- Purpose: lock a mast's threaded stem in its foot at any heading, by hand, on a drone that vibrates.
- Datum: the underside of the foot, on the mast's axis.
- Foot: a 15 mm boss up to height 3.5, then a 10 mm spigot with a flat top at height 7, through which the stem screws.
- Stem: M6 × 1, threaded up to 11.9, then a 4.6 mm relief. At 13.9 a cone begins, 13 mm across; the part has to stay below it.
- The receiver on the mast weighs about 40 g.
- Rain, spray, gloves.
- Quantity: 400 a year.

This is a lock nut in the shape of a sleeve. Tightened on the spigot's flat top, it stretches the stem's thread against the foot's, and the heading stays where it was set.

It is turned from 6061 bar, 14 mm across, a little wider than the cone, so fingers find it. The outside is a plain cylinder to take a knurl.

The M6 thread runs from height 7 to 13.5. The stem's own thread ends at 11.9, so 4.9 mm engage, close to an ordinary M6 nut. The top is then 0.4 mm under the cone, which is enough to loosen it. The stem climbs 1 mm a turn, so any other heading is found by screwing it out from there, by less than a turn: the gap grows to 1.4 mm at most, and the engaged thread to 5.9.

Below the thread a skirt bored 10.5 mm goes down over the spigot and covers the joint against spray. It ends at 3.8, 0.3 mm above the boss, so all the force lands on the spigot's top.

The model, in FreeCAD:

```python
"""Mast sleeve. Its outside is drawn plain, without the knurl; its skirt goes over the foot's spigot, on which it seats.

Heights count from the axis of the arm tube under the mast: the foot's underside lies at FOOT_Z, 19.5 mm up.
"""

import FreeCAD as App
import Part
from FreeCAD import Vector

LEAD_IN = 0.4
MAST_CLAMP_H = 18
PLATFORM_T = 1.5
FOOT_Z = MAST_CLAMP_H + PLATFORM_T
MAST_SPIGOT = (10, 7)
STEM_THREAD_D = 6
GRIP_D, GRIP_FROM, GRIP_TO = 14, 23.3, 33  # the sleeve is the stem's lock nut: it holds the receiver's heading
GRIP_SEAT, GRIP_SKIRT_D = FOOT_Z + MAST_SPIGOT[1], MAST_SPIGOT[0] + 0.5


def lathe_profile(points):
    """Half section through (radius, position) points, to revolve about Z."""
    corners = [Vector(r, 0, z) for r, z in points]
    return Part.Face(Part.makePolygon(corners + corners[:1]))


outside, skirt, bore = GRIP_D / 2, GRIP_SKIRT_D / 2, STEM_THREAD_D / 2
nut = lathe_profile([(skirt, GRIP_FROM), (outside - LEAD_IN, GRIP_FROM), (outside, GRIP_FROM + LEAD_IN), (outside, GRIP_TO), (bore, GRIP_TO),
                     (bore, GRIP_SEAT), (skirt, GRIP_SEAT)]).revolve(Vector(0, 0, 0), Vector(0, 0, 1), 360)

result = nut
Part.show(result)
```
